A video transmitter in a quadcopter's tail bay turns up to 9 W into heat. Its ribbed aluminium case sheds part of that from about 31 cm² in the bay's open air, but the deck under its flat base is a poor conductor of heat. Get the base's share to the open air below the deck.

Datum: the transmitter's centre on the deck's top face.
- Transmitter base: 32.5 × 30.5 mm, with M2 threads on a 25.5 mm square.
- Deck: 2.5 mm thick and 38 mm wide, with a hexagonal opening, 21 mm across flats, one corner pointing forward, all corners rounded to 1.6 mm.
- M2 × 6 screws come from below. Their heads bear 1.8 mm under the deck's top, and each needs at least 2 mm of thread in the transmitter.

Nothing should hang below the deck, where it would catch grass. The part weighs on flight time, so keep it light. Volume is 1,500 a year.

Heat has to pass through the deck, so the part fills the opening. It is milled from 6061-T6, which conducts well and cuts cleanly, then tumbled.

A 34 mm square flange, 1.5 mm thick, lies under the whole transmitter. The screws then reach 6 − 1.8 − 1.5 = 2.7 mm into its threads. Below the flange a hexagonal block, 20.8 mm across flats, drops into the opening with 0.1 mm of play a side. It is 2.5 mm deep, flush with the deck's underside, so no part of the plate hangs out. The screws' heads do: M2 cap heads are 2 mm high and sunk 2.5 − 1.8 = 0.7 mm, so they stand out 1.3 mm, whatever the plate's shape. That misses the brief, and the screws must change: countersunk M2 × 6, in 90° seats 4 mm wide, cut into the deck where the cap heads bear now. Their heads then end 0.7 mm inside the deck, and as a countersunk screw's length includes its head, 2.7 mm still reaches the threads.

Slots 1.5 mm wide, 3.3 mm apart, run as a Y with chevrons between its legs. They leave fins of 1.8 mm. They go right through block and flange, 4 mm in all, which saves weight and lets air touch the transmitter's base as well. The flange outside the hexagon holds the fins together.

Fins and slots put about 12 cm² in touch with the air below, and the flange's rim 4 cm² in touch with the bay's, beside the case's 31 cm². In flight, at an estimated 50 W/m²K, the three shed 50 × 0.0047 = 0.235 W/K, so 9 W heats the transmitter by about 38 K. A quarter of it, some 2.3 W, leaves below the deck. Without the plate, only 4 cm² of bare base would show in the opening, and the rise would be 9 / (50 × 0.0035) = 51 K. In still air, at about 10 W/m²K, the rise would be near 190 K, which the transmitter won't survive. Full power is for flight only: on the ground, set it low or blow air over it.

The model, in CadQuery:

```python
"""Cooling plate."""

import math
import cadquery as cq

PLATE_T = 2.5
M2_CLEAR = 2.2
VIDEO_HOLES = 25.5
VENT_AF = 21
COOLER_W, COOLER_T, FIN_PITCH, FIN_GAP = 34, 1.5, 3.3, 1.5


def sin(degrees):
    return math.sin(math.radians(degrees))


def cos(degrees):
    return math.cos(math.radians(degrees))


def fin_gaps():
    """Centre lines of the cooling plate's slots: a Y, and two chevrons in each of its angles."""
    lines, corner = [], VENT_AF / 2 / cos(30) - 0.6
    for way in (90, 210, 330):
        lines.append([(0, 0), (corner * cos(way + 60), corner * sin(way + 60))])
        for k in (1, 2):
            start = k * FIN_PITCH / cos(30)
            knee, leg = (start * cos(way), start * sin(way)), corner - start
            ends = [(knee[0] + leg * cos(way + s * 60), knee[1] + leg * sin(way + s * 60)) for s in (-1, 1)]
            lines.append([ends[0], knee, ends[1]])
    return lines


fin_block = (
    cq.Workplane("XY")
    .polygon(6, (VENT_AF - 0.2) / cos(30))
    .extrude(-PLATE_T)
    .edges("|Z")
    .fillet(1.6)
    .rotate((0, 0, 0), (0, 0, 1), 30)
)

gaps = cq.Sketch()
for line in fin_gaps():
    for start, end in zip(line, line[1:]):
        middle = ((start[0] + end[0]) / 2, (start[1] + end[1]) / 2)
        angle = math.degrees(math.atan2(end[1] - start[1], end[0] - start[0]))
        gaps = gaps.push([middle]).slot(math.dist(start, end), FIN_GAP, angle)
gaps = gaps.reset().clean()

plate = (
    cq.Workplane("XY")
    .rect(COOLER_W, COOLER_W)
    .extrude(COOLER_T)
    .edges("|Z")
    .fillet(3)
    .faces(">Z")
    .workplane(origin=(0, 0, COOLER_T))
    .rarray(VIDEO_HOLES, VIDEO_HOLES, 2, 2)
    .hole(M2_CLEAR)
    .union(fin_block)  # its fins fill the deck's opening
    .cut(cq.Workplane("XY").placeSketch(gaps).extrude(PLATE_T, both=True))
)

result = plate
```
